Centre body of a hobby servo, between two covers; motor and board below, gears above. Datum: centre of the plan, z up from the servo's base.

- Covers meet it at z 5.8 and 36.1; plan 66 x 30 mm.
- Six 2.2 mm screws pass through at x ±30.1 and -11.1, y ±12.1.
- Motor, x -19: can 23.8 mm, front at z 31.6, boss 6.4 mm, two M2 x 4 screws at y ±8.5, thread 3 mm deep.
- Bearing 14 x 4 mm, x 19, underside z 30.5; 172 N.
- Potentiometer below it: face z 27.5, collar 6 x 1.5 mm, two 2.2 mm tapping screws at 10 mm radius, ±70° from +x.
- Flanged pin bushes: 4.2 mm at x -9, flange seat z 34.35; 5.2 mm at x 3, seat z 36.65.
- A 15.8 mm wheel turns at x -9, from z 35.
- Board top z 4.3, held down at x 1 and 13.
- Lead grommet neck 7 x 5.2 mm, +x end, z 8.4.
- Petrol mist, grease; 20,000 a year.

The body must hold motor, bearing and pins on true centres, so one moulding carries them all. Glass-filled nylon is stiff and stands petrol and grease.

- A 1.7 mm deck at z 31.6 splits the body. An M2 x 4 screw through it reaches 2.3 mm into the motor's 3 mm thread. A part-round cradle, 10 mm deep, steadies the can with 0.1 mm play a side.
- The bearing sits in a well 13.96 mm across, a 0.04 mm press, on a ledge that touches only its outer ring. The same well ends in the potentiometer's pilot hole, which keeps the two in line.
- The bush at x 3 needs a taller boss. Its side is cut back to clear the passing wheel by 0.4 mm.
- Lips 1 mm high at both seams locate the covers, and four ribs stop 0.2 mm above the board.
- The screw holes are about 30 mm long, so core pins enter from both ends and meet half way. Walls have 0.5° of draft.

CAD program (FreeCAD, mm):

```python
"""Middle case."""

import math
import FreeCAD as App
import Part
from FreeCAD import Vector

CASE_L = 66
CASE_W = 30
CORNER_R = 1.2
EDGE_R = 0.5
DRAFT = 0.5
WALL = 1.7
RIB = 1.1
LEAD_IN = 0.3
Z_LOW_SEAM = 5.8
Z_HIGH_SEAM = 36.1
LIP_T, LIP_H, LIP_PLAY = 0.8, 1.0, 0.1
SCREW_INSET = 2.9
SCREW_MID_X = -11.1
SCREW_D = 2.2
SCREW_CLEAR_D, SCREW_PILOT_D = 2.4, 1.8
POST_R = 2.1
SCREW_X, SCREW_Y = CASE_L / 2 - SCREW_INSET, CASE_W / 2 - SCREW_INSET
CASE_SCREWS = [(x, y) for x in (-SCREW_X, SCREW_MID_X, SCREW_X) for y in (-SCREW_Y, SCREW_Y)]
COVER_WALL = 1.6
PINION_TEETH = 12
MODULE = {1: 0.4, 2: 0.4, 3: 0.5, 4: 0.6, 5: 0.8}  # by mesh, from the motor on
WHEEL_TEETH = {1: 38, 2: 48, 3: 36, 4: 28, 5: 28}
FACE = {1: 1.6, 2: 2, 3: 2.5, 4: 3.5, 5: 5}
SHIFT = 0.3  # plus on the pinions, minus on the wheels
CENTRES = {k: MODULE[k] * (PINION_TEETH + WHEEL_TEETH[k]) / 2 for k in MODULE}
OUTPUT_X = 19
SLOW_PIN_X = OUTPUT_X - CENTRES[5]  # carries gears 2 and 4
FAST_PIN_X = SLOW_PIN_X - CENTRES[4]  # carries gears 1 and 3
MOTOR_X = FAST_PIN_X - CENTRES[1]
Z_FIRST_WHEEL, WHEEL_GAP = 35, 0.7  # end play takes 0.4 of the gap between two wheels at most
Z_WHEEL = {1: Z_FIRST_WHEEL, 2: Z_FIRST_WHEEL + FACE[1] + WHEEL_GAP}  # undersides
STUB_PROUD, END_PLAY = 0.15, 0.1
Z_PINION = {1: Z_WHEEL[1] - STUB_PROUD, 2: Z_WHEEL[2] - STUB_PROUD}
FAST_PIN_D = 2
SLOW_PIN_D = 3
BUSH_WALL = 1.1
FLANGE_T = 0.4
BUSH_PRESS = 0.04
BUSH_SEAT_DEPTH = 1.9
BUSH_BOSS_WALL = 1.4
BOSS_GAP = 0.4  # between the tips of the first wheel and the slow pin's boss
Z_FAST_BOSS = Z_PINION[1] - END_PLAY - FLANGE_T
Z_SLOW_BOSS = Z_PINION[2] - END_PLAY - FLANGE_T
BEARING_D = 14
LOWER_W = 4
Z_LOWER_BEARING = 30.5
SEAT_PRESS = 0.04
SEAT_LEDGE = 0.7
SEAT_WALL = 1.5
Z_SHAFT_END = Z_LOWER_BEARING - 1
Z_BOARD = 3.1
BOARD_T = 1.2
BOARD_PLAY = 0.2
Z_BOARD_TOP = Z_BOARD + BOARD_T
BOARD_RIB_X, BOARD_RIB_REACH = (1, 13), 1.6
MOTOR_D = 23.8
MOTOR_L = 27
MOTOR_BOSS_D = 6.4
MOTOR_SCREW_PITCH = 17
MOTOR_PLAY, CRADLE_H = 0.1, 10
MOTOR_GAP = 0.3  # over the board: the tags take up the tolerance of the can
Z_DECK = Z_BOARD_TOP + MOTOR_GAP + MOTOR_L  # underside of the gear deck
Z_DECK_TOP = Z_DECK + WALL
POT_COLLAR_D = 6
POT_COLLAR_H = 1.5
POT_LUG_R = 10
POT_LUG_ANGLE = 70
Z_WELL_FLOOR = Z_SHAFT_END - 0.5
Z_POT = Z_WELL_FLOOR - POT_COLLAR_H
RELIEF_NECK_W = 7
RELIEF_NECK_H = 5.2
RELIEF_FLANGE = 0.8
UP = Vector(0, 0, 1)


def lean(height, angle=DRAFT):
    """How far a drafted wall moves over a height."""
    return height * math.tan(math.radians(angle))


def polar(radius, angle):
    return radius * math.cos(angle), radius * math.sin(angle)


def rounded_rectangle(length, width, radius, z):
    """A centred rectangle with round corners."""
    x, y = length / 2 - radius, width / 2 - radius
    corners = [
        Part.makeCircle(radius, Vector(cx, cy, z), UP, start, start + 90)
        for cx, cy, start in ((x, y, 0), (-x, y, 90), (-x, -y, 180), (x, -y, 270))
    ]
    sides = [
        Part.makeLine(Vector(x, y + radius, z), Vector(-x, y + radius, z)),
        Part.makeLine(Vector(-x - radius, y, z), Vector(-x - radius, -y, z)),
        Part.makeLine(Vector(-x, -y - radius, z), Vector(x, -y - radius, z)),
        Part.makeLine(Vector(x + radius, -y, z), Vector(x + radius, y, z)),
    ]
    return Part.Wire([edge for pair in zip(corners, sides) for edge in pair])


def case_block(inset, z, height):
    """The case in plan, drawn in from its largest size and drafted over a height."""
    radius = CORNER_R if inset < LIP_T else EDGE_R
    draw = lean(abs(height))
    return Part.makeLoft([
        rounded_rectangle(CASE_L - 2 * inset, CASE_W - 2 * inset, radius, z),
        rounded_rectangle(CASE_L - 2 * (inset + draw), CASE_W - 2 * (inset + draw), radius - draw, z + height),
    ], True, True)


def drafted_block(x0, x1, y0, y1, z, height):
    """A rectangular block that draws in on all sides over a height."""
    wires = []
    for d, level in ((0, z), (lean(abs(height)), z + height)):
        points = [(x0 + d, y0 + d), (x1 - d, y0 + d), (x1 - d, y1 - d), (x0 + d, y1 - d), (x0 + d, y0 + d)]
        wires.append(Part.makePolygon([Vector(x, y, level) for x, y in points]))
    return Part.makeLoft(wires, True, True)


def land_outline(x, y, radius, z):
    reach = 10
    side_x, side_y = math.copysign(1, x), math.copysign(1, y)
    far_y = y + side_y * reach
    start = Vector(x - side_x * radius, y, z)
    if x == SCREW_MID_X:
        middle = Vector(x, y - side_y * radius, z)
        end = Vector(x + side_x * radius, y, z)
        outside = [Vector(end.x, far_y, z)]
    else:
        middle = Vector(x - side_x * radius * math.sqrt(0.5), y - side_y * radius * math.sqrt(0.5), z)
        end = Vector(x, y - side_y * radius, z)
        outside = [Vector(x + side_x * reach, end.y, z), Vector(x + side_x * reach, far_y, z)]
    points = [end] + outside + [Vector(start.x, far_y, z), start]
    lines = [Part.makeLine(a, b) for a, b in zip(points, points[1:])]
    return Part.Wire([Part.Arc(start, middle, end).toShape()] + lines)


def screw_lands(radius, z, height):
    """A round land at each case screw that runs out through the nearest walls."""
    return [
        Part.makeLoft([land_outline(x, y, radius, z),
                       land_outline(x, y, radius - lean(abs(height)), z + height)], True, True)
        for x, y in CASE_SCREWS
    ]


def lip_strips(outer, inner, radius):
    """The straight pieces of a lip between the screw lands, as x0, x1, y0, y1."""
    x_out, x_in = CASE_L / 2 - outer, CASE_L / 2 - inner
    y_out, y_in = CASE_W / 2 - outer, CASE_W / 2 - inner
    end_x, end_y = SCREW_X - radius, SCREW_Y - radius
    strips = [(-x_out, -x_in, -end_y, end_y), (x_in, x_out, -end_y, end_y)]
    for x0, x1 in ((-end_x, SCREW_MID_X - radius), (SCREW_MID_X + radius, end_x)):
        strips += [(x0, x1, -y_out, -y_in), (x0, x1, y_in, y_out)]
    return strips


def seam_lip():
    """The lip of the lower seam; it stops short of the screws and the lead."""
    strips = [
        Part.makeBox(x1 - x0, y1 - y0, LIP_H, Vector(x0, y0, Z_LOW_SEAM - LIP_H))
        for x0, x1, y0, y1 in lip_strips(WALL - LIP_T, WALL, POST_R + 1)
    ]
    gap_w = RELIEF_NECK_W + 4 * RELIEF_FLANGE
    gap = Part.makeBox(4 * WALL, gap_w, 3 * LIP_H, Vector(CASE_L / 2 - 2 * WALL, -gap_w / 2, Z_LOW_SEAM - 2 * LIP_H))
    return [solid for strip in strips for solid in strip.cut(gap).Solids]


def cradle_outline(inset, z):
    outer = MOTOR_D / 2 + MOTOR_PLAY + RIB - inset
    inner = MOTOR_D / 2 + MOTOR_PLAY + inset
    x = SCREW_MID_X - 1 + inset
    y_out = math.sqrt(outer ** 2 - (x - MOTOR_X) ** 2)
    y_in = math.sqrt(inner ** 2 - (x - MOTOR_X) ** 2)
    a, b = Vector(x, -y_out, z), Vector(x, y_out, z)
    c, d = Vector(x, y_in, z), Vector(x, -y_in, z)
    return Part.Wire([
        Part.Arc(a, Vector(MOTOR_X + outer, 0, z), b).toShape(),
        Part.makeLine(b, c),
        Part.Arc(c, Vector(MOTOR_X + inner, 0, z), d).toShape(),
        Part.makeLine(d, a),
    ])


def bush_d(pin_d):
    return pin_d + 2 * BUSH_WALL


Z_SCREW_WAIST = (Z_LOW_SEAM + Z_HIGH_SEAM) / 2  # where the core pins of the screw holes meet
SEAM_INSET = lean(Z_HIGH_SEAM - Z_LOW_SEAM)
POT_LUGS = [polar(POT_LUG_R, math.radians(side * POT_LUG_ANGLE)) for side in (-1, 1)]
POT_SCREWS = [(OUTPUT_X + x, y) for x, y in POT_LUGS]
MOTOR_SCREWS = [(MOTOR_X, side * MOTOR_SCREW_PITCH / 2) for side in (-1, 1)]
SEAT_R = (BEARING_D - SEAT_PRESS) / 2


def tip_d(module, teeth, shift):
    return module * (teeth + 2 + 2 * shift)


case = case_block(0, Z_LOW_SEAM, Z_HIGH_SEAM - Z_LOW_SEAM)

# room for motor and board, round the screw columns
room = case_block(WALL, Z_LOW_SEAM, Z_DECK - Z_LOW_SEAM)
room = room.cut(screw_lands(POST_R + lean(Z_DECK - Z_LOW_SEAM), Z_DECK, -Z_DECK))
case = case.cut(room)

# the gear deck lies sunk inside its rim
sunk = case_block(SEAM_INSET + WALL, Z_HIGH_SEAM, Z_DECK_TOP - Z_HIGH_SEAM)
sunk = sunk.cut(screw_lands(POST_R + 0.2, Z_DECK_TOP, Z_HIGH_SEAM))
case = case.cut(sunk)

# Lips that locate the two covers
case = case.fuse(seam_lip())
lip_inset = SEAM_INSET + COVER_WALL + LIP_PLAY
case = case.fuse([
    drafted_block(*strip, Z_DECK_TOP, Z_HIGH_SEAM + LIP_H - Z_DECK_TOP)
    for strip in lip_strips(lip_inset - 0.04, lip_inset + LIP_T + 0.1, POST_R + 1.4)
]).removeSplitter()

# Ribs that keep the board on its ledges
rib_l, rib_w = RIB + 0.2, BOARD_RIB_REACH + 0.6
ribs = []
for x in BOARD_RIB_X:
    for side in (-1, 1):
        y = side * (CASE_W / 2 - WALL - BOARD_RIB_REACH / 2 + 0.2)
        ribs.append(drafted_block(x - rib_l / 2, x + rib_l / 2, y - rib_w / 2, y + rib_w / 2,
                                  Z_DECK, Z_BOARD_TOP + BOARD_PLAY - Z_DECK))
case = case.fuse(ribs)
# below the lip they keep clear of the bottom cover's groove
groove_w = WALL + 3 * LIP_PLAY
case = case.cut([
    Part.makeBox(CASE_L, groove_w, LIP_H, Vector(-CASE_L / 2, y, Z_LOW_SEAM - 2 * LIP_H))
    for y in (-CASE_W / 2, CASE_W / 2 - groove_w)
])

# Cradle, pilot hole and screw holes of the motor
cradle = Part.makeLoft([cradle_outline(0, Z_DECK), cradle_outline(lean(CRADLE_H), Z_DECK - CRADLE_H)], True, True)
case = case.fuse(cradle).removeSplitter()
case = case.cut(Part.makeCylinder((MOTOR_BOSS_D + MOTOR_PLAY) / 2, WALL, Vector(MOTOR_X, 0, Z_DECK)))
case = case.cut([Part.makeCylinder(SCREW_CLEAR_D / 2, WALL, Vector(x, y, Z_DECK)) for x, y in MOTOR_SCREWS])

# Well of the lower bearing, with the potentiometer's pilot hole and screw bosses under it
well_r, z_rim, pilot_r = SEAT_R + SEAT_WALL, Z_LOWER_BEARING + LOWER_W + LEAD_IN, (POT_COLLAR_D + LIP_PLAY) / 2
well_h, rim_h = Z_DECK - Z_POT, z_rim - Z_DECK_TOP
well = [
    Part.makeCone(r - lean(well_h, 2 * DRAFT), r, well_h, Vector(x, y, Z_POT))
    for x, y, r in [(OUTPUT_X, 0, well_r)] + [(x, y, SCREW_D + 0.1) for x, y in POT_SCREWS]
]
well.append(Part.makeCone(well_r, well_r - lean(rim_h, 2 * DRAFT), rim_h, Vector(OUTPUT_X, 0, Z_DECK_TOP)))
case = case.fuse(well).removeSplitter()
# seat of the MR148ZZ bearing
section = [(0, Z_POT), (pilot_r, Z_POT), (pilot_r, Z_WELL_FLOOR), (SEAT_R - SEAT_LEDGE, Z_WELL_FLOOR), (SEAT_R - SEAT_LEDGE, Z_LOWER_BEARING),
           (SEAT_R, Z_LOWER_BEARING), (SEAT_R, z_rim - LEAD_IN), (SEAT_R + LEAD_IN, z_rim), (0, z_rim), (0, Z_POT)]
seat = Part.Face(Part.makePolygon([Vector(OUTPUT_X + r, 0, z) for r, z in section]))
case = case.cut(seat.revolve(Vector(OUTPUT_X, 0, 0), UP, 360))
case = case.cut([Part.makeCylinder(SCREW_PILOT_D / 2, Z_DECK_TOP - Z_POT, Vector(x, y, Z_POT)) for x, y in POT_SCREWS])

# Bosses and seats of the two pin bushes
for x, pin_d, top in ((FAST_PIN_X, FAST_PIN_D, Z_FAST_BOSS), (SLOW_PIN_X, SLOW_PIN_D, Z_SLOW_BOSS)):
    radius = bush_d(pin_d) / 2 + BUSH_BOSS_WALL
    height = top - Z_DECK_TOP
    case = case.fuse(Part.makeCone(radius + lean(height, 2), radius, height, Vector(x, 0, Z_DECK_TOP)))
    case = case.cut(Part.makeCylinder((bush_d(pin_d) - BUSH_PRESS) / 2, BUSH_SEAT_DEPTH, Vector(x, 0, top - BUSH_SEAT_DEPTH)))
# the taller boss is cut back where the first wheel passes
pass_r = tip_d(MODULE[1], WHEEL_TEETH[1], -SHIFT) / 2 + BOSS_GAP
pass_h = Z_SLOW_BOSS - Z_FAST_BOSS
case = case.cut(Part.makeCone(pass_r, pass_r + lean(pass_h, 2 * DRAFT), pass_h, Vector(FAST_PIN_X, 0, Z_FAST_BOSS)))

# Screw holes, cored from both ends, and the notch for the lead
half = Z_HIGH_SEAM - Z_SCREW_WAIST
waist_r, mouth_r = SCREW_CLEAR_D / 2, SCREW_CLEAR_D / 2 + lean(half)
for x, y in CASE_SCREWS:
    case = case.cut([
        Part.makeCone(waist_r, mouth_r, half, Vector(x, y, Z_SCREW_WAIST)),
        Part.makeCone(mouth_r, waist_r, half, Vector(x, y, Z_LOW_SEAM)),
    ])
notch_x = CASE_L / 2 - WALL - 0.2
low_y = RELIEF_NECK_W / 2
high_y = low_y - RELIEF_NECK_H / math.tan(math.radians(87))
z_top = Z_LOW_SEAM + RELIEF_NECK_H
notch = Part.Face(Part.makePolygon([
    Vector(notch_x, y, z)
    for y, z in ((-low_y, Z_LOW_SEAM), (low_y, Z_LOW_SEAM), (high_y, z_top), (-high_y, z_top), (-low_y, Z_LOW_SEAM))
]))
case = case.cut(notch.extrude(Vector(2 * (WALL + 0.2), 0, 0)))

result = case.removeSplitter()
Part.show(result)
```
